- Covers the opening through which a fitter lays and clips the cables inside a robot's hollow upper arm.
- The opening is 266 × 78 mm, in the middle of a flat milled frame about 300 × 112 mm with 24 mm corners.
- From the frame's centre, M5 threads stand at x = −120, 0 and 120, y = ±47.
- No load but knocks, and its own weight as the arm swings at 145°/s.
- Machine-shop air with chips; the cover comes off at every cable repair.
- 120 a year.

Nothing here needs a formed shape: the frame is flat and already stiff. The cover is a 2 mm DC01 sheet, laser cut to 300 × 112 mm with 24 mm corners to follow the frame, then powder coated.

It bears on a rim 17 mm wide all round. The six 5.5 mm holes sit 9 mm in from the long edges. The screws are 120 mm apart, close enough to hold thin sheet flat without folded edges.

The plate weighs about 0.5 kg (30 × 11.2 × 0.2 cm × 7.85 g/cm³), little enough to hold in one hand while the first screw goes in. There is no gasket, so it stops chips but not a jet of coolant.

The part in build123d (millimetres):

```python
"""Hatch cover."""

from build123d import *

HIGH = (Align.CENTER, Align.CENTER, Align.MAX)
CLEAR = {3: 3.4, 4: 4.5, 5: 5.5, 6: 6.6, 8: 9, 10: 11, 12: 13.5, 16: 17.5}  # clearance holes


def row(pitch, count, y=0):
    return [((k - (count - 1) / 2) * pitch, y) for k in range(count)]


HATCH_L = 300
HATCH_W = 112
HATCH_R = 24
HATCH_T = 2
HATCH_SCREWS = [(x, y) for y in (47, -47) for x, _ in row(120, 3)]


def level(z):
    return Plane.XY.offset(z)


def drill(face, points, d, depth, start=0):
    """Holes into a face; start lifts their mouths off it."""
    with Locations(*[face.location * Pos(x, y, start) for x, y in points]):
        Cylinder(d / 2, depth + start, align=HIGH, mode=Mode.SUBTRACT)


with BuildPart() as cover:
    with BuildSketch():
        RectangleRounded(HATCH_L, HATCH_W, HATCH_R)
    extrude(amount=HATCH_T)
    drill(level(HATCH_T), HATCH_SCREWS, CLEAR[5], HATCH_T)

result = cover.part
```
